- Holds a 200 g battery pack up against the underside of a plastic plate while the plate is handled and lowered into a sealed housing. Afterwards it keeps the pack from rattling.
- The gap between pack and plate is 4.5 mm once the housing is closed, and varies with the mouldings.
- Two ribs under the plate, 28 mm apart and 56 mm long, bound the space; the pack is 67 mm long and 37 mm wide.
- The pack must come off again for replacement.
- Dry air, with cells at up to about 40 °C.
- 50,000 a year.

The gap varies and the pack must not rattle, so the part has to be a spring as well as a fastener. Foam with adhesive on both faces does both, and a steel-rule die cuts it from sheet in one stroke.

I take 6 mm of foam for the 4.5 mm gap. It is squeezed by 25%, which leaves pressure on the pack even if the gap opens by a few tenths.

The outline is 26 x 48 mm, so the pad drops between the ribs with 1 mm at each side. Its 1,240 mm² carry the pack's 2 N at under 2 kPa, light work for the adhesive while the plate is lowered. The pad is shorter than the pack, which leaves the pack's ends free to grip when it is peeled off. Corners of 3 mm radius keep the adhesive from lifting there.

The model, in build123d:

```python
"""Top pad."""

import math
from build123d import *

def oblong(x0, x1, y0, y1, radius=0):
    return [(x0, y0, radius), (x1, y0, radius), (x1, y1, radius), (x0, y1, radius)]


def grown(corners, grow):
    """The corners of the outline that lies `grow` further out."""
    points, out = [Vector(c[0], c[1]) for c in corners], []
    way = math.copysign(1, sum(a.cross(b).Z for a, b in zip(points, points[1:] + points[:1])))
    for k, corner in enumerate(corners):
        come, go = (points[k] - points[k - 1]).normalized(), (points[(k + 1) % len(points)] - points[k]).normalized()
        at = points[k] + (come + go).cross(Vector(0, 0, way)) * grow / (1 + come.dot(go))
        radius = corner[2] if len(corner) > 2 else 0
        out.append((at.X, at.Y, radius and max(radius + grow * math.copysign(1, way * come.cross(go).Z), 0.3)))
    return out


def sketch(corners, grow=0.0, on=Plane.XY):
    """A face of lines and tangent arcs."""
    corners = grown(corners, grow)
    points, ends, edges = [Vector(x, y) for x, y, _ in corners], [], []
    for k, (_, _, radius) in enumerate(corners):
        back, on_to = (points[k - 1] - points[k]).normalized(), (points[(k + 1) % len(points)] - points[k]).normalized()
        half = math.acos(back.dot(on_to)) / 2
        reach, bow = radius / math.tan(half), radius / math.sin(half) - radius
        ends.append((points[k] + back * reach, points[k] + (back + on_to).normalized() * bow, points[k] + on_to * reach))
    for k, arc in enumerate(ends):
        if (arc[0] - ends[k - 1][2]).length > 1e-6:
            edges.append(Edge.make_line(ends[k - 1][2], arc[0]))
        if corners[k][2]:
            edges.append(Edge.make_three_point_arc(*arc))
    return on * Face(Wire(edges))


def straight(corners, start, end, grow=0.0, on=Plane.XY, mode=Mode.ADD):
    """Feature: an outline extruded from one height to another."""
    return extrude(sketch(corners, grow, on.offset(start)), end - start, dir=on.z_dir, mode=mode)


def rounds(places, z0, z1, d0, d1=None, mode=Mode.ADD):
    """Feature: a round boss or hole at each place, d0 across at z0 and d1 at z1."""
    with Locations(*[(x, y, (z0 + z1) / 2) for x, y, *_ in places]):
        return Cone(d0 / 2, d1 / 2, z1 - z0, mode=mode) if d1 else Cylinder(d0 / 2, z1 - z0, mode=mode)


PACK_PAD = oblong(-13, 13, -24, 24, 3)
TOP_PAD_T = 6
corners = PACK_PAD
thickness = TOP_PAD_T
holes = ()

with BuildPart() as flat:
    straight(corners, 0, thickness)
    for x, y, d in holes:
        rounds([(x, y)], 0, thickness, d, mode=Mode.SUBTRACT)

result = flat.part
```
